A quadrotor flies inside a net, and each rotor needs a fence on its outer side; that makes four a year. Heights are from the screw line. Three spoke ends with M2.5 threads stand at 150 mm radius from the rotor axis, at -37°, 0° and 37°. The blade tips sweep a circle of 127 mm radius, about 41 mm up. A 1 mm cord, 76 mm up, runs from each end of the fence to the next rotor's. The fence may be knocked with 10 N near its top, from outside or sideways, and must not reach the blades. It hangs far out on a slender arm, so it has to be light and let the air through.

The fence has to stand well above and below the blades, yet weigh little. It is a 1 mm band of 7075, 88 mm high, which reaches from 7 mm below the screw line to 81 mm above. It covers 78° at 150 mm radius, 23 mm outside the blade tips.

Five windows of 32 by 68 mm leave 10 mm rails and six upright bars. The end bars are 10 mm wide, and the outer screws pass through the lower rail at their feet. The top rail runs on by 6 mm at each end, with a 2 mm hole for the cord.

The lattice is cut flat by laser and then rolled, so no cutting is done on a limp curved part. All edges are broken by 0.2 mm. A 10 N knock is estimated to move the top rail 3 to 4 mm, still to be tested.

The part in CadQuery (millimetres):

```python
"""Guard band, round the rotor's axis; z = 0 lies 1 mm above the screw line."""

import math
import cadquery as cq

PLATE = 2
LOOSE_PLAY = 0.5
MOUNT_TOP = 2
MOUNT_T = 4
GUARD_R, GUARD_T, GUARD_ARC, GUARD_BOTTOM, GUARD_TOP = 150, 1, 78, -8, 80
GUARD_WINDOWS, GUARD_BAR, GUARD_END_BAR, GUARD_RAIL, GUARD_EAR = 5, 6, 10, 10, 6
GUARD_STEP = (GUARD_ARC - math.degrees((2 * GUARD_END_BAR - GUARD_BAR) / GUARD_R)) / GUARD_WINDOWS
GUARD_WINDOW_ANGLES = [GUARD_STEP * (k - (GUARD_WINDOWS - 1) / 2) for k in range(GUARD_WINDOWS)]
GUARD_WINDOW_W = GUARD_R * math.radians(GUARD_STEP) - GUARD_BAR
GUARD_BREAK = 0.2  # every edge, on both faces: the band is too limp to be tumbled, and is brushed by hand before it is rolled
CORD_ANGLE, CORD_Z, CORD_HOLE = GUARD_ARC / 2 + 1, GUARD_TOP - GUARD_RAIL / 2, 2
SPOKE_ANGLES = (-37, 0, 37)
SPOKE_H = 6
CARRIER_Z = MOUNT_TOP - MOUNT_T - PLATE
GUARD_SCREW_Z = CARRIER_Z + SPOKE_H / 2


def band(bottom, arc):
    return (
        cq.Workplane("XZ")
        .moveTo(GUARD_R, bottom)
        .rect(GUARD_T, GUARD_TOP - bottom, centered=False)
        .revolve(arc, (0, 0, 0), (0, 1, 0))
        .rotate((0, 0, 0), (0, 0, 1), -arc / 2)
    )


def facing(z):
    return cq.Workplane("YZ", origin=(GUARD_R - 3, 0, z))


ear = math.degrees(GUARD_EAR / GUARD_R)
part = band(GUARD_BOTTOM, GUARD_ARC).union(band(GUARD_TOP - GUARD_RAIL, GUARD_ARC + 2 * ear))

window = (
    facing((GUARD_TOP + GUARD_BOTTOM) / 2)
    .placeSketch(
        cq.Sketch()
        .rect(GUARD_WINDOW_W, GUARD_TOP - GUARD_BOTTOM - 2 * GUARD_RAIL)
        .vertices()
        .fillet(3)
    )
    .extrude(6)
)
screw_hole = facing(GUARD_SCREW_Z).circle((2.5 + LOOSE_PLAY) / 2).extrude(6)
cord_hole = facing(CORD_Z).circle(CORD_HOLE / 2).extrude(6)

for tool, angles in (
    (window, GUARD_WINDOW_ANGLES),
    (screw_hole, SPOKE_ANGLES),
    (cord_hole, (-CORD_ANGLE, CORD_ANGLE)),
):
    for angle in angles:
        part = part.cut(tool.rotate((0, 0, 0), (0, 0, 1), angle))

result = (
    part.faces("%CYLINDER")
    .filter(lambda face: face.Area() > 1000)
    .edges()
    .chamfer(GUARD_BREAK)
)
```
